The rear of a rolling-seat test rig stands on two of these legs, each between a 90 mm wide beam, its underside 230 mm above the floor, and a bought levelling foot whose M16 x 50 stud starts 35 mm above the floor and carries an 8 mm lock nut. The beam's underside has two 10 mm slots, 22.5 mm either side of its centre line, with key access holes 22.5 mm from the beam's end; a corner bracket on the leg's inboard side takes M8 screws 67.5 mm below the beam and 22.5 mm either side of the same line. Each leg carries 1.4 kN down and up to 1.1 kN along the machine at floor level, indoors, and four are needed a year.

The bracket needs two M8 slots 45 mm apart, and 90 x 90 slotted profile in 6063-T6 already has them. A saw cut and tapped cores make the rest.

The leg is 180 mm long. That leaves 50 mm above the floor, so the foot has 7 mm left to screw in beyond its lock nut.

The lengthwise force makes 1.1 kN · 230 mm = 253 N m at the beam. Two M12 threads in the top take it, in the outboard cores, where a key reaches the screws through the beam and the bracket is out of the way. With the far screw 67.5 mm from the edge on which the leg tips, it pulls with at most 3.8 kN. The threads are 32 mm deep.

The middle core is tapped M16 to 55 mm, so the 50 mm stud can go in without bottoming.

The part in CadQuery (millimetres):

```python
"""Rear leg, upright: z = 0 is its lower end, 50 mm above the floor, and +x points outboard."""

import cadquery as cq


def both(size):
    return (-size, size)


GRID = 45
HALF = GRID / 2
LIP, SLOT_DEEP = 4.5, 13.5
SLOT = [(5.1, 0), (5.1, -LIP), (10, -LIP), (10, -8.5), (6, -SLOT_DEEP)]  # one side of a slot 10, for M8 slot nuts
SLOT_BOSS = [(12.5, 0), (12.5, -10.5), (8.5, -15), (8.5, -27), (4.5, -31)]  # metal round a slot and its core
PROFILE_WALL, PROFILE_R = 3.5, 3
CORE_TAP = 32
SPINE_LOW = 230
LEG_LOW = 50
LEG_CORES = [(HALF, y) for y in both(HALF)]  # on the side away from the gusset
FOOT_STUD = 50
CORE_D = {12: 10.2, 16: 14}

width = 2 * GRID
length = SPINE_LOW - LEG_LOW


def mirrored(half):
    return half + [(-x, y) for x, y in reversed(half)]


def cut_at_slots(body, half):
    """Cut the outline from body at both slots of each of the four sides."""
    tool = cq.Workplane("XY").polyline(mirrored(half)).close().extrude(length)
    for angle in (0, 90, 180, 270):
        for x in both(HALF):
            body = body.cut(tool.translate((x, width / 2, 0)).rotate((0, 0, 0), (0, 0, 1), angle))
    return body


inside = width - 2 * PROFILE_WALL
hollows = cut_at_slots(cq.Workplane("XY").rect(inside, inside).extrude(length), SLOT_BOSS)

# a middle core for the foot
hollows = hollows.cut(cq.Workplane("XY").circle(13).extrude(length))
for angle in both(45):
    rib = cq.Workplane("XY").rect(60, 6).extrude(length)
    hollows = hollows.cut(rib.rotate((0, 0, 0), (0, 0, 1), angle))

post = cq.Workplane("XY").rect(width, width).extrude(length).edges("|Z").fillet(PROFILE_R)
post = cut_at_slots(post.cut(hollows), SLOT)
post = (
    post
    .cut(cq.Workplane("XY").rarray(GRID, GRID, 2, 2).circle(CORE_D[12] / 2).extrude(length))
    .cut(cq.Workplane("XY").circle(CORE_D[16] / 2).extrude(length))
    .cut(cq.Workplane("XY").circle(16 / 2).extrude(FOOT_STUD + 5))
    .cut(cq.Workplane("XY", origin=(0, 0, length)).pushPoints(LEG_CORES).circle(12 / 2).extrude(-CORE_TAP))
)

result = post
```
